This lid closes the controller box on a tree-climbing robot that works in rain. Its underside must press a foam seal evenly all the way round.

The neighbours:
- Box: 236 by 90 mm, corners of 8 mm, 4 mm land along the sides. Six posts reach 10.5 mm in from the outer edges, at the corners and halfway along the long sides.
- Six tapping screws of 2.9 mm, 6 mm in from the edges, at the same places.
- Seal: foam 3 mm thick, stuck to the lid, to be squeezed to 2 mm and no further. Its screw holes are 5.8 mm across.
- Inside the box, the tallest parts end 6 mm below the rim.

Hands and branches brush over the outside. Twenty lids are made a year.

At twenty a year a mould is out of the question, so the lid is printed from PA12 powder: a 2 mm plate of 236 by 90 mm, with its upper edge rounded to 1 mm.

The screws stand 112 mm apart along the long sides. Between them the foam could push a plain 2 mm plate up and leak. A closed rib, 4 mm wide and 7 mm deep, therefore runs round the underside 11 mm in from the edge. That is 0.5 mm clear of the box's posts. With the seal squeezed to 2 mm, the rib dips 5 mm into the box and stays 1 mm above the tallest parts.

Round each 3.4 mm screw hole stands a stop, 5.6 mm across and 2 mm high. It passes through the seal's hole and lands on the box, so the squeeze comes out the same however hard the screw is turned.

The part in CadQuery (millimetres):

```python
"""Control lid."""

import cadquery as cq

CLEAR = {3: 3.4, 4: 4.5, 5: 5.5, 6: 6.6}
LID_T = 2
GASKET_SHUT = 2
LID_RIB = (4, 7)  # width and depth: it stays 1 above the tallest parts in the box
CONTROL_BOX = (236, 90, 56, 8)


def rounded_block(length, width, radius, height):
    return cq.Workplane("XY").rect(length, width).extrude(height).edges("|Z").fillet(radius)


def corners(size, inset):
    return [(i * (size[0] / 2 - inset), j * (size[1] / 2 - inset)) for i in (-1, 1) for j in (-1, 1)]


def lid_screws(size, inset=6):
    """At the corners, and in the middle of sides over 150 long."""
    return corners(size, inset) + [(0, s * (size[1] / 2 - inset)) for s in (-1, 1) if size[0] > 150]


size = CONTROL_BOX

cover = rounded_block(size[0], size[1], size[3], LID_T).faces(">Z").edges().fillet(1)

# a rib keeps it from bowing off the gasket
outer, inner = [
    rounded_block(size[0] - 2 * inset, size[1] - 2 * inset, 16 - inset, -LID_RIB[1])
    for inset in (11, 11 + LID_RIB[0])
]
cover = cover.union(outer.cut(inner))

stops = cq.Workplane("XY").pushPoints(lid_screws(size)).circle(2.8).extrude(-GASKET_SHUT)
cover = cover.union(stops)  # stops the squeeze

result = (
    cover.faces(">Z")
    .workplane(origin=(0, 0, LID_T))
    .pushPoints(lid_screws(size))
    .hole(CLEAR[3], LID_T + GASKET_SHUT)
)
```
